This part keeps rain off the electronics behind a patrol robot's mast, and must come off while mast and head stay in place. Heights count from the deck, y rearward from the middle axle. The mast is eight-sided, 152 x 126 mm with its corners cut by 30 mm, centred at y -40; a sponge band round it wants a 2 mm gap. In front, a support at height 124 mm has M5 threads at x ±93, y -118, and the hood ends at y -131, but for a level tongue 156 mm wide that runs on to the mast and closes the space in front of it. The deck has M5 threads at x ±161.7, y 146. Brackets beside it begin at x ±148 and a box behind it at y 218, whose floor reaches in under the rear edge at height 3 mm. A sponge dam 10 mm high runs along deck and floor, just inside the cover's side and rear walls. An emergency stop button with a 22 mm stem stands behind the mast, and a cable with a 10 mm grommet leaves each side at y -68, height 66 mm. Sixty are needed yearly.

With the mast in the way, the cover has to slide on from behind. Its mast opening is therefore a notch, open at the front edge, with about 2 mm of gap for the sponge; ahead of the mast the hood's tongue fills it.

It is folded from one blank of 1.52 mm 5052, light enough to lift off by hand and cut without a tool, so a customer's extra switch is only another hole. The top is level; 45° and shallower bevels lead to walls at x ±138 and y 195, clear of brackets and box.

Two 50 mm wide feet turn outward onto the deck's threads, and two more screws hold the front. The rear wall ends 1 mm above the box's floor, so that water from the wall lands on top of that floor, outside the dam. The side walls end 4.6 mm above the deck, and there too the dam holds back what runs in under them. The corners at the rear are open seams, which is why the cover sheds rain but isn't tight. The stop button gets a 22.5 mm hole at y 110.

The model, in CadQuery:

```python
"""Top cover. Here z counts from the floor under the robot; the deck lies at z = 709.52."""

import math
import cadquery as cq

SKIN = 1.52
T3 = 3.04
TUBE = 28.575
CLEAR = {3: 3.4, 4: 4.5, 5: 5.5, 6: 6.6, 8: 9, 10: 11}
SIDES = (-1, 1)
FRAME_X = 176
FRAME_TOP = 708
RAIL_X = FRAME_X - TUBE / 2
SHOULDER_Z = FRAME_TOP + SKIN
STOP_BUTTON_Y = 110
TOP_Z = 835
TOP_X = 111
BEVEL_X = 138
BEVEL_Z = 812
CREASE_Y = -131
HOOD_SCREW_X = 93
COVER_REAR, COVER_FOOT_Y, COVER_SCREW_Y = 195, 146, -118
BOX_LOW = SHOULDER_Z + T3
MAST_X = 76
MAST_HALF = 63
MAST_CORNER = 30
MAST_Y = -40
MAST_GAP = 2
POD_Z = 768
VALVE_CABLE_Y = -68
GROMMET = 10
SEAM_GAP = 0.3


def tan(degrees):
    return math.tan(math.radians(degrees))


def both(points):
    """An outline that is symmetric in x, from its right half."""
    return [*points, *[(-p[0], *p[1:]) for p in reversed(points)]]


def octagon(x, y, corner):
    return both([(x - corner, -y), (x, corner - y), (x, y - corner), (x - corner, y)])


def setback(angle):
    """Distance from the sharp outer corner to the start of an outward bend."""
    return 2 * SKIN * tan(angle / 2)


def seam(angle):
    """Distance from the sharp outer corner to the edge of a sheet at an open seam."""
    return SKIN * tan(angle / 2) + SEAM_GAP


def plate(plane, points):
    """A flat sheet whose outer face lies on the plane."""
    return cq.Workplane(plane).polyline(points).close().extrude(-SKIN)


def bend(section, centre, start, end):
    """The section of a bend with inner radius SKIN, between two angles."""

    def at(r, angle):
        return (centre[0] + r * math.cos(math.radians(angle)), centre[1] + r * math.sin(math.radians(angle)))

    middle = (start + end) / 2
    return (
        section.moveTo(*at(SKIN, start))
        .lineTo(*at(2 * SKIN, start))
        .threePointArc(at(2 * SKIN, middle), at(2 * SKIN, end))
        .lineTo(*at(SKIN, end))
        .threePointArc(at(SKIN, middle), at(SKIN, start))
        .close()
    )


mast_opening = [(x, MAST_Y + y) for x, y in octagon(MAST_X + MAST_GAP, MAST_HALF + MAST_GAP, MAST_CORNER + MAST_GAP * (1 - tan(22.5)))]

run, drop = BEVEL_X - TOP_X, TOP_Z - BEVEL_Z
front, bend_y, low = CREASE_Y + 1, COVER_REAR - drop, SHOULDER_Z + SKIN
foot_front, foot_rear = COVER_FOOT_Y - 25, COVER_FOOT_Y + 25

# Bevels along the sides and the rear, and the open seam where they meet
side_bevel = cq.Plane(origin=(TOP_X, 0, TOP_Z), xDir=(run, 0, -drop), normal=(drop, 0, run))
rear_bevel = cq.Plane(origin=(0, bend_y, TOP_Z), xDir=(1, 0, 0), normal=(0, 1, 1))
side_width, rear_width = math.hypot(run, drop), math.hypot(drop, drop)
seam_length = math.hypot(run, drop, drop)
bevel_seam = seam(math.degrees(side_bevel.zDir.getAngle(rear_bevel.zDir)))
wall_seam = seam(90)

side_tilt = math.degrees(math.atan2(drop, run))
side_top, side_low = setback(side_tilt), setback(90 - side_tilt)
rear_back = setback(45)
top_x, top_y = TOP_X - side_top, bend_y - rear_back


def side_end(u):
    """Rear end, in y, of the side bevel at a distance u down its slope."""
    return bend_y + (u * drop - bevel_seam * seam_length) / side_width


def rear_end(v):
    """End, in x, of the rear bevel at a distance v down its slope."""
    return TOP_X + (v * run - bevel_seam * seam_length) / rear_width


# Top, open to the front around the mast
side = MAST_X + MAST_GAP + 0.3
mast = [mast_opening[3], (side, mast_opening[2][1]), (side, front)]
top = plate(cq.Plane.named("XY", (0, 0, TOP_Z)), both([*mast, (top_x, front), (top_x, top_y)]))

# Right side: bevel, wall and foot
u0, u1 = side_top, side_width - side_low
wall_top, wall_rear = BEVEL_Z - side_low, COVER_REAR - wall_seam
wall_low = low + 2 * SKIN
half = (
    plate(side_bevel, [(u0, front), (u1, front), (u1, side_end(u1)), (u0, side_end(u0))])
    .union(
        bend(cq.Workplane("XZ", origin=(0, top_y, 0)), (top_x, TOP_Z - 2 * SKIN), 90, 90 - side_tilt)
        .extrude(top_y - front)
    )
    .union(
        bend(cq.Workplane("XZ", origin=(0, side_end(u1), 0)), (BEVEL_X - 2 * SKIN, wall_top), 0, 90 - side_tilt)
        .extrude(side_end(u1) - front)
    )
    .union(
        plate(
            cq.Plane.named("YZ", (BEVEL_X, 0, 0)),
            [
                (front, wall_low),
                (foot_front, wall_low),
                (foot_front, low + SKIN),
                (foot_rear, low + SKIN),
                (foot_rear, wall_low),
                (wall_rear, wall_low),
                (wall_rear, wall_top),
                (front, wall_top),
            ],
        )
    )
    .union(
        bend(cq.Workplane("XZ", origin=(0, foot_rear, 0)), (BEVEL_X + SKIN, low + SKIN), 180, 270)
        .extrude(foot_rear - foot_front)
    )
    .union(
        plate(
            cq.Plane.named("XY", (0, 0, low)),
            [
                (BEVEL_X + SKIN, foot_front),
                (FRAME_X - 2, foot_front),
                (FRAME_X - 2, foot_rear),
                (BEVEL_X + SKIN, foot_rear),
            ],
        )
    )
)

# Rear: bevel and wall
v0, v1 = rear_back, rear_width - rear_back
rear_top = BEVEL_Z - rear_back
rear_low = BOX_LOW + 1  # the rear wall ends over the tongue of the box's floor
rear_x = BEVEL_X - wall_seam
rear = (
    plate(rear_bevel, both([(rear_end(v0), v0), (rear_end(v1), v1)]))
    .union(bend(cq.Workplane("YZ"), (top_y, TOP_Z - 2 * SKIN), 90, 45).extrude(top_x, both=True))
    .union(bend(cq.Workplane("YZ"), (COVER_REAR - 2 * SKIN, rear_top), 0, 45).extrude(rear_end(v1), both=True))
    .union(
        cq.Workplane("XZ", origin=(0, COVER_REAR, 0))
        .polyline(both([(rear_x, rear_low), (rear_x, rear_top)]))
        .close()
        .extrude(SKIN)
    )
)

cover = top.union(half).union(half.mirror("YZ")).union(rear)

# Screws, cable grommets and the stop button
cover = (
    cover.cut(
        cq.Workplane("XY", origin=(0, 0, TOP_Z))
        .pushPoints([(s * HOOD_SCREW_X, COVER_SCREW_Y) for s in SIDES])
        .circle(CLEAR[5] / 2)
        .extrude(-2)
    )
    .cut(
        cq.Workplane("XY", origin=(0, 0, low))
        .pushPoints([(s * RAIL_X, COVER_FOOT_Y) for s in SIDES])
        .circle(CLEAR[5] / 2)
        .extrude(-2)
    )
    .cut(
        cq.Workplane("YZ", origin=(0, VALVE_CABLE_Y, POD_Z + 8))
        .circle(GROMMET / 2)
        .extrude(BEVEL_X + 1, both=True)
    )
    .cut(cq.Workplane("XY", origin=(0, STOP_BUTTON_Y, TOP_Z)).circle(22.5 / 2).extrude(-2))
)

result = cover
```
